A small servo motor turns the last wrist axis of a robot through a wheel of module 1 with 110 teeth, 66 mm from the motor's axis and lying 17 to 29 mm in front of the motor's flange, with a second such wheel from 32.5 mm on. The motor gives 0.64 N m, 1.9 N m in peaks, at up to 6,000 rpm; its 9 mm shaft has a shoulder 4 mm from the flange, ends at 30 mm, carries a 3 mm wide key that stands 5.7 mm from the axis, and has an M3 thread in its end. The gear needed on this shaft must pass through a 28 mm hole when the motor is fitted, runs in grease, and is made 300 times a year.

The centre distance leaves 2 × 66 − 110 = 22 teeth, with a 24 mm tip circle that passes the hole with 2 mm all round.

The teeth run from 16 to 30.5 mm, so they overlap the wheel by 1 mm at one side and 1.5 mm at the other. The front end stands 0.5 mm proud of the shaft; a washer and a screw in the shaft's end can therefore clamp the gear against the shoulder. An 18 mm hub bridges the gap back to that shoulder.

The peak tooth force is 1.9 / 0.011 = 173 N. That is light, but the pinion's teeth mesh five times as often as the wheel's, so it is hobbed from 16MnCr5 and case-hardened. The teeth are 0.06 mm thin to give the mesh backlash.

The 9 mm bore is ground after hardening to run true. A broached keyway, 3 mm wide and reaching 5.9 mm from the axis, leaves 2.9 mm of wall in the hub.

The part in CadQuery (millimetres):

```python
"""J6 pinion."""

import math
import cadquery as cq

BACKLASH = 0.06


def polar(radius, angle):
    return radius * math.cos(math.radians(angle)), radius * math.sin(math.radians(angle))


def involute(base, r):
    return math.tan(math.acos(min(base / r, 1))) - math.acos(min(base / r, 1))


def tooth_gap(module, teeth, thinning, z0, z1):
    """The gap that follows a tooth on +x, between involute flanks of 20 degrees."""
    pitch = module * teeth / 2
    base, root, tip = pitch * math.cos(math.radians(20)), pitch - 1.25 * module, pitch + 1.1 * module
    half = lambda r: math.degrees((math.pi * module - 2 * thinning) / (4 * pitch) + involute(base, pitch) - involute(base, r))
    radii = (root, base, (base + tip) / 2, tip)
    near = [polar(r, half(r)) for r in radii]
    far = [polar(r, 360 / teeth - half(r)) for r in radii]
    return (
        cq.Workplane("XY", origin=(0, 0, z0))
        .moveTo(*near[0])
        .lineTo(*near[1])
        .threePointArc(near[2], near[3])
        .lineTo(*far[3])
        .threePointArc(far[2], far[1])
        .lineTo(*far[0])
        .close()
        .extrude(z1 - z0)
    )


# servo shaft
pilot_h, shaft, key, keyway = 3, 9, 3, 5.9
collar_z = pilot_h + 1

# gear
module, teeth, z0, z1 = 1, 22, 16, 30.5
tip_d = module * (teeth + 2)
hub = tip_d - 6 * module
chamfer = 0.3

pinion = (
    cq.Workplane("XZ")
    .polyline([
        (shaft / 2, collar_z + chamfer),
        (shaft / 2 + chamfer, collar_z),
        (hub / 2 - chamfer, collar_z),
        (hub / 2, collar_z + chamfer),
        (hub / 2, z0),
        (tip_d / 2, z0),
        (tip_d / 2, z1),
        (shaft / 2 + chamfer, z1),
        (shaft / 2, z1 - chamfer),
    ])
    .close()
    .revolve(360, (0, 0), (0, 1))
)

pinion = pinion.cut(cq.Workplane("XY").box(keyway, key, z1, centered=(False, True, False)))

gap = tooth_gap(module, teeth, BACKLASH * module, z0, z1).val()
gaps = cq.Workplane("XY").polarArray(0, 0, 360, teeth).eachpoint(lambda loc: gap.moved(loc))

result = pinion.cut(gaps)
```
